- Pivot pin for a hand-pressed door catch inside an indoor switch box. The catch swings through 11°.
- It passes, in this order, through a steel post 2 mm thick, a 1.6 mm washer and the 3 mm catch plate. The holes in post and catch are 8.2 mm, in the washer 8.4 mm.
- The catch must turn freely, with at most 0.5 mm of end play.
- The pin goes in from the post's side. Whatever secures it beyond the catch has to go on from the front, square to the pin, because there is no straight reach along its axis.
- Load: the door's spring pushes with about 20 N, shared by two catches, and people tug at the door.
- Two per box, 3,000 a year.

The catch has to stay loose on its pivot, and its far end can only be reached from the side. A headed pin with an E-clip suits both: the clip pushes on square to the pin, and it can't clamp the catch as a nut could.

The pin is turned and parted off from free-cutting steel bar, which suits 3,000 small round parts a year, and zinc plated. The shank is 8 mm for the 8.2 mm holes.

Post, washer and catch add up to 6.6 mm. The groove starts 7 mm under the head, so the end play is 0.4 mm. It is 0.75 mm wide and 6 mm across at the bottom, for a 0.7 mm clip, and 1.9 mm of shank is left beyond it to back the clip.

The head is 18 mm across and 2 mm thick, and bears on the post well outside its hole.

The model, in CadQuery:

```python
"""Catch stud."""

import cadquery as cq

WALL = 2
PLATE = 3
WASHER_T = 1.6
STUD_GROOVE = (6, 0.75)
STUD_PLAY = 0.4
CATCH_GRIP = WALL + WASHER_T + PLATE + STUD_PLAY


def turned(*points):
    """A solid of revolution about z, from its (radius, z) corners."""
    return cq.Workplane("XZ").polyline(points).close().revolve(360, (0, 0), (0, 1))


def groove(d, wide, z):
    """An E-clip's groove, from z downward."""
    return cq.Workplane("XY", origin=(0, 0, z - wide)).circle(3 * d / 2).circle(d / 2).extrude(wide)


def stud_profile(d, grip):
    r, end = d / 2, -grip - d / 3
    return [(0, end), (r - 0.5, end), (r, end + 0.5), (r, 0), (9, 0), (9, 1.5), (8.5, 2), (0, 2)]


CATCH_STUD_PROFILE = stud_profile(8, CATCH_GRIP)

stud = turned(*CATCH_STUD_PROFILE).cut(groove(*STUD_GROOVE, -CATCH_GRIP))

result = stud
```
